Under the top of a transport cart run two cross beams. Parked, they carry the load to the cart's side uprights; lifted, they rest on a robot's deck. Design one of them.

Zero is the cart's centre, at the underside of its aluminium top. The beam's middle lies 145 mm from centre lengthwise. The uprights, aluminium box sections, reach to 95 lengthwise; across the cart their inner faces are at ±335. Below, the beam carries two seats with 76 mm spigots at ±120 and two rests with 12 mm spigots at ±238. Their feet are 6 mm thick and stand on the deck, 46 below zero. Through each seat a 62 mm pin rises to 30 below zero.

200 kg, 80 mm off centre, puts up to 1,520 N on one beam. The cart must be light. 100 beams a year.

Between the top and the feet 46 - 6 = 40 mm remain, which sets the height. The pins rise 10 mm into that space, so the beam must be hollow. A 6063 box section of 100 x 40 x 3 fits, is light and welds to the aluminium top and uprights. It is sawn to 690 mm, so each end overlaps an upright by 10 mm for a weld.

All holes go through the lower wall only: 76.4 mm for the seats and 12.5 mm for the rests, with a little room for adhesive. The upper wall stays whole under the top.

The seat holes make the weakest section. With 1,520 N at mid-span between supports 680 apart, the moment there is 760 x 220 = 167 N m, about 40 MPa in what is left of the section. At mid-span it is 23 MPa. Both are modest even for welded 6063, and the top helps.

CAD program (build123d, mm):

```python
"""Cart beam.

x runs across the cart, z up; the origin is the beam's middle, 145 from the cart's centre lengthwise and 20 below the top's underside.
"""

from build123d import *

SIDES = (1, -1)  # right and left, or front and rear
DECK_EAR = (255, 60)  # reach from the centre, and width, of the arms that stiffen the robot's deck under the beam's rests
PIN_X = 120
CART_T = 3
CART_BEAM = (690, 100, 40)
SEAT_SPIGOT = (76, 13)
SEAT_HOLE = SEAT_SPIGOT[0] + 0.4
REST = (34, 40)
REST_HOLE = 12.5
REST_X = DECK_EAR[0] - REST[0] / 2
CUT = Mode.SUBTRACT


def barrel(d, z0, z1, points=((0, 0),), plane=Plane.XY, mode=Mode.ADD):
    """Cylinders square to a plane, from z0 to z1 above it."""
    with Locations(*[plane.location * Pos(x, y, (z0 + z1) / 2) for x, y in points]):
        Cylinder(d / 2, abs(z1 - z0), mode=mode)


def bore(d, z0, z1, points=((0, 0),), plane=Plane.XY):
    barrel(d, z0, z1, points, plane, CUT)


def rounded(plane, w, h, r, points=((0, 0),)):
    with BuildSketch(plane) as outline:
        with Locations(*points):
            if 2 * r < min(w, h):
                RectangleRounded(w, h, r)
            else:
                SlotOverall(max(w, h), min(w, h), rotation=90 * (h > w))
    return outline.sketch


def slab(w, h, r, z0, z1, points=((0, 0),), plane=Plane.XY, mode=Mode.ADD):
    """Rounded rectangles on a plane, from z0 to z1 above it."""
    extrude(rounded(plane.offset(z0), w, h, r, points), z1 - z0, dir=plane.z_dir, mode=mode)


def box_tube(plane, w, h, wall, length):
    slab(w, h, wall, -length / 2, length / 2, plane=plane)
    with Locations(plane.location):
        Box(w - 2 * wall, h - 2 * wall, length, mode=CUT)


length, w, high = CART_BEAM
with BuildPart() as beam:
    box_tube(Plane.YZ, w, high, CART_T, length)
    bore(SEAT_HOLE, -high / 2, 0, [(s * PIN_X, 0) for s in SIDES])
    bore(REST_HOLE, -high / 2, 0, [(s * REST_X, 0) for s in SIDES])

result = beam.part
```
